Datum: the front end of the camera tube, on its axis; positions run rearward, in mm.
- Closes the tube's front and carries a camera head that turns endlessly.
- Tube: 76.2 outside, 73.3 bore for the first 39. The joint must be airtight.
- Head shaft: 52 flange ending at −2, then a 30 land for a 30 × 42 × 7 lip seal, up to 6.3. The head's own face is at −7.
- Two 25 × 37 × 7 bearings at 10 to 17 and 30 to 37, with a 28 mm spacer between their inner rings.
- Behind, a motor plate on three M4 spacers and two 5 mm dowels, all on a 58 circle. Its gears need true centres. A tie from this plate to the tube's rear cap holds the housing in the tube, against 420 N at 1 bar.
- Head: 2.9 kg, its centre at most 132 ahead of the front bearing's middle.
- Sewage in front, 1 bar test air. 120 a year.

Seal, bearings and tube joint share one axis, so the housing is turned from 6061, then drilled and anodised.

The head's weight of 28 N loads the rear bearing with 28 × 132 / 20 = 185 N and the front one with about 215 N. That is light, so the space can stay short.

- **Outside:** a 76.2 lip, 6 long, stops the tube. The 73.24 spigot behind it has a groove of 69.3. A 2.5 mm O-ring is squeezed to 2.0 there.
- **Front:** a 54 recess, 5 deep, takes the shaft's flange with 1 mm all round, so grit meets a narrow gap before the seal.
- **Bearing seats:** 0.015 under size to grip. A 33 mm rib between them stops both outer rings, one from each end, and clears the spacer.
- **Rear face:** three M4 threads, and two reamed dowel holes 7 deep that fix the motor plate.

CAD program (CadQuery, mm):

```python
"""Roll housing. z runs rearward on the tube's axis; the tube's front end, the brief's datum, is at z = 42."""

from math import cos, radians, sin, tan
import cadquery as cq

PITCH = {2: 0.4, 2.5: 0.45, 3: 0.5, 4: 0.7, 5: 0.8, 6: 1.0, 8: 1.25, 10: 1.5}
LEAD = 0.5  # lead-in of bores and shaft ends
TIGHT = 0.015
B6805 = (25, 37, 7, 28.8)
ROLL_SEAL = (30, 42, 7)
TUBE_D = 76.2
TUBE_SEAT_D = 73.3
TUBE_FROM = 42
HOUSING_FROM, HOUSING_TO, ROLL_SEAL_Y, FRONT_BEARING_Y, BACK_BEARING_Y = 36, 79, 41, 52, 72
HEAD_MOTOR_WEB = 3
POST_L = 25
POST_CIRCLE = 58
ROLL_DOWEL = (5, 35)


def circle_of(diameter, count, first=0):
    return [(diameter / 2 * cos(radians(first + k * 360 / count)), diameter / 2 * sin(radians(first + k * 360 / count))) for k in range(count)]


def turned(line):
    """A solid turned about z from its half section (radius, z)."""
    return cq.Workplane("XZ").polyline(line).close().revolve(360, (0, 0), (0, 1))


def point(d, depth):
    """The end of a blind hole, as a 140 degree drill leaves it."""
    return [(d / 2, -depth), (0, -depth - d / 2 * tan(radians(20)))]


def tapped(m, depth):
    """A blind thread; its core hole goes on by three pitches."""
    core = round(m - PITCH[m], 1)
    return turned([(0, 0), (m / 2, 0), (m / 2, -depth), (core / 2, -depth), *point(core, depth + 3 * PITCH[m])])


def reamed(d, depth):
    """A blind dowel hole with its lead-in."""
    r = (d - TIGHT) / 2
    return turned([(0, 0), (d / 2 + 0.3, 0), (r, -0.3 - TIGHT / 2), (r, -depth), (d / 2 - 0.1, -depth), *point(d - 0.2, depth + 1)])


SPIGOT_D, SPIGOT_GROOVE_D = TUBE_SEAT_D - 0.06, 69.3
FRONT_GROOVE_Y = TUBE_FROM + 5
SPIGOT_GROOVE_W = 3.4
ROLL_SEAL_TO, ROLL_FLANGE_D = ROLL_SEAL_Y + ROLL_SEAL[2], 52
POSTS, ROLL_DOWELS, ROLL_DOWEL_DEPTH = circle_of(POST_CIRCLE, 3, 60), circle_of(POST_CIRCLE, 2, 90), ROLL_DOWEL[1] - POST_L - HEAD_MOTOR_WEB

FLANGE_R, SPIGOT_R, GROOVE_R = TUBE_D / 2, SPIGOT_D / 2, SPIGOT_GROOVE_D / 2
OUTSIDE = [
    (FLANGE_R - LEAD, HOUSING_FROM),
    (FLANGE_R, HOUSING_FROM + LEAD),
    (FLANGE_R, TUBE_FROM - LEAD),
    (FLANGE_R - LEAD, TUBE_FROM),
    (SPIGOT_R, TUBE_FROM),
    (SPIGOT_R, FRONT_GROOVE_Y),
    (GROOVE_R, FRONT_GROOVE_Y),
    (GROOVE_R, FRONT_GROOVE_Y + SPIGOT_GROOVE_W),
    (SPIGOT_R, FRONT_GROOVE_Y + SPIGOT_GROOVE_W),
    (SPIGOT_R, HOUSING_TO - LEAD),
    (SPIGOT_R - LEAD, HOUSING_TO),
]

ENTRY_R, SEAL_R, BEARING_R, SHOULDER_R = (ROLL_FLANGE_D + 2) / 2, (ROLL_SEAL[1] - TIGHT) / 2, (B6805[1] - TIGHT) / 2, 33 / 2
FRONT_BEARING_TO = FRONT_BEARING_Y + B6805[2]
BORE = [
    (ENTRY_R + LEAD, HOUSING_FROM),
    (ENTRY_R, HOUSING_FROM + LEAD),
    (ENTRY_R, ROLL_SEAL_Y),
    (SEAL_R + LEAD, ROLL_SEAL_Y),
    (SEAL_R, ROLL_SEAL_Y + LEAD),
    (SEAL_R, ROLL_SEAL_TO),
    (BEARING_R + LEAD, ROLL_SEAL_TO),
    (BEARING_R, ROLL_SEAL_TO + LEAD),
    (BEARING_R, FRONT_BEARING_TO),
    (SHOULDER_R + LEAD, FRONT_BEARING_TO),
    (SHOULDER_R, FRONT_BEARING_TO + LEAD),
    (SHOULDER_R, BACK_BEARING_Y - LEAD),
    (SHOULDER_R + LEAD, BACK_BEARING_Y),
    (BEARING_R, BACK_BEARING_Y),
    (BEARING_R, HOUSING_TO - LEAD),
    (BEARING_R + LEAD, HOUSING_TO),
]

housing = turned(OUTSIDE + BORE[::-1])
for x, y in POSTS:
    housing = housing.cut(tapped(4, 9).translate((x, y, HOUSING_TO)))
for x, y in ROLL_DOWELS:
    housing = housing.cut(reamed(ROLL_DOWEL[0], ROLL_DOWEL_DEPTH).translate((x, y, HOUSING_TO)))

result = housing
```
